Both ends of the rescue drone's two fold actuators hang on the same pin, so we need 80 a year.

The pin passes through a nylon fork and the actuator's eye between its lugs. Measured from the fork's middle, the fork's outer faces are at ±11 mm and all holes are 4.0 mm, reamed. The eye is 7.8 mm thick at one end of the actuator and 6.1 mm at the other, with 0.2 mm free on each side.

The actuator pushes or pulls with up to 150 N while the eye swings about 20 degrees at one end and further at the other. There is dust and no grease, and the pin must not rust in its hole. It has to stay in through vibration, yet come out in the field with hand tools, from whichever side can be reached.

Stainless steel 303 resists rust and turns easily, and grinding gives a smooth surface for the dry eye. At 3.95 mm the pin slides into its 4.0 mm holes by hand.

Shear is small: 150 N over two sections of 12.3 mm2 is 6 MPa. Bending counts for more. Half the load acts about 5.6 mm from the middle of a lug, which gives 420 N mm and about 70 MPa, well within this steel.

A head would allow removal from one side only. So both ends are alike: a 3.2 mm groove, 0.7 mm wide, for a standard E-clip. The grooves start 0.3 mm outside the fork, so the clips never pinch it, and they lie outside the loaded length. With 1.3 mm of steel beyond each groove the pin is 26.6 mm long. Small chamfers help it in.

CAD program (CadQuery, mm):

```python
"""Eye pin."""

import cadquery as cq

PIN_D = 4
PIN_PLAY = 0.05
CLIP_D = 3.2
GROOVE_W = 0.7
PIN_END = 1.3
END_PLAY = 0.3
FORK_W = 22
SIDES = (1, -1)
grip = FORK_W

pin = (
    cq.Workplane("XY")
    .cylinder(grip + 2 * (END_PLAY + GROOVE_W + PIN_END), (PIN_D - PIN_PLAY) / 2)
    .edges("%CIRCLE")
    .chamfer(0.3)
)
for s in SIDES:
    groove = (
        cq.Workplane("XY", origin=(0, 0, s * (grip / 2 + END_PLAY + GROOVE_W / 2)))
        .circle(PIN_D)
        .circle(CLIP_D / 2)
        .extrude(GROOVE_W / 2, both=True)
    )
    pin = pin.cut(groove)

result = pin
```
